Where a 600 A feeder cable enters a 14.4 kV switch, one conductor must carry the cable lug, the blade's hinge jaw and an M10 earthing stud on a single insulator. From the blade shaft's axis, the insulator's face is 45 mm behind, with an M10 bolt 150 mm below and a 6 mm key pin 21.4 mm to one side of it, left or right by bay; the jaw's seat is 116 mm below the axis, with M8 bolts 21.5 mm either side of the centre; the lug's face is 45 mm ahead, with 14.3 mm holes 188 and 232.45 mm below, and the stud is level with the insulator's bolt. Poles stand 240 mm apart and need 178 mm of air between them; a fault brings 14 kA for 1 s and a sideways push of 450 N, and 3,600 terminals are needed a year.

Three seats face three ways: rearward, up and forward. A strip bent twice into an inverted U gives all of them without a joint in the current's path.

The width is as much as the phases allow: 240 − 178 = 62 mm. In 6.35 mm copper that gives 600 / (62 × 6.35) = 1.5 A/mm², and 2.1 A/mm² where the two jaw bolts cut the section. The blank is laser-cut and bent at 8 mm inner radius, then silver-plated so that the bolted joints stay good.

The legs stand 77 mm apart inside, so the insulator's bolt can be fitted from between them. The front leg is longer, for the two lug holes, and has an 11 mm hole above them for the earthing stud.

One bolt alone could let the terminal twist. A 450 N push at the lug acts 60 mm below it: 27 N m, or about 1,260 N on a key pin 21.4 mm out. A key hole on each side lets one piece serve left- and right-handed bays.

CAD program (OpenSCAD, mm):

```openscad
// Switch terminal. Carries the hinge jaw; its front leg is a NEMA two-hole pad.
// The blade shaft's axis lies along x at y = -400, z = 620; -y is ahead, and z is up.

$fn = 96;

BAR = 6.35;
BAR_R = 8;  // inner radius of copper bars
LOWER_Y = -165;  // foot of the insulator
LOWER_Z = 470;
INSULATOR_H = 190;
KEY_OFF = 21.4;
KEY_D = 6;
SHAFT_Y = -400;
CONTACT_W = 62;
FINGER_BOLT_X = 21.5;
SHELF_Z = 504;
TERMINAL_Y = -445;
TERMINAL_BOTTOM = 368;
SEAT_Y = LOWER_Y - INSULATOR_H;
NEMA_PITCH = 44.45;  // NEMA two-hole pad
NEMA_D = 25.4 * 9 / 16;
TERMINAL_HOLE_Z = [for (k = [0:1]) 432 - k * NEMA_PITCH];
CLEARANCE_8 = 9;  // holes for bolts
CLEARANCE_10 = 11;
eps = 0.01;

// An upright arch in y and z, with radius r about the centres of the bends.
module arch(r, bottom) {
    front = TERMINAL_Y + BAR + BAR_R;
    back = SEAT_Y - BAR - BAR_R;
    hull() {
        for (y = [front, back])
            translate([y, SHELF_Z - BAR - BAR_R]) circle(r);
        translate([front - r, bottom]) square([back - front + 2 * r, 1]);
    }
}

// The bent bar, seen along x; its back leg is the shorter one.
module section() {
    difference() {
        arch(BAR_R + BAR, TERMINAL_BOTTOM);
        arch(BAR_R, TERMINAL_BOTTOM - 1);
        translate([SHAFT_Y, TERMINAL_BOTTOM - 1])
            square([SEAT_Y - SHAFT_Y + 1, LOWER_Z - 22 - TERMINAL_BOTTOM + 1]);
    }
}

// A cutter along y, from start to end.
module hole_y(d, x, z, start, end) {
    translate([x, end + eps, z])
        rotate([90, 0, 0])
            cylinder(h = end - start + 2 * eps, d = d);
}

module terminal() {
    difference() {
        translate([-CONTACT_W / 2, 0, 0])
            rotate([90, 0, 90])
                linear_extrude(CONTACT_W) section();

        hole_y(CLEARANCE_10, 0, LOWER_Z, TERMINAL_Y, SEAT_Y);

        for (z = TERMINAL_HOLE_Z)
            hole_y(NEMA_D, 0, z, TERMINAL_Y, TERMINAL_Y + BAR);

        for (x = [-FINGER_BOLT_X, FINGER_BOLT_X])
            translate([x, SHAFT_Y, SHELF_Z - BAR - eps])
                cylinder(h = BAR + 2 * eps, d = CLEARANCE_8);

        for (x = [-KEY_OFF, KEY_OFF])
            hole_y(KEY_D, x, LOWER_Z, SEAT_Y - BAR, SEAT_Y);
    }
}

terminal();
```
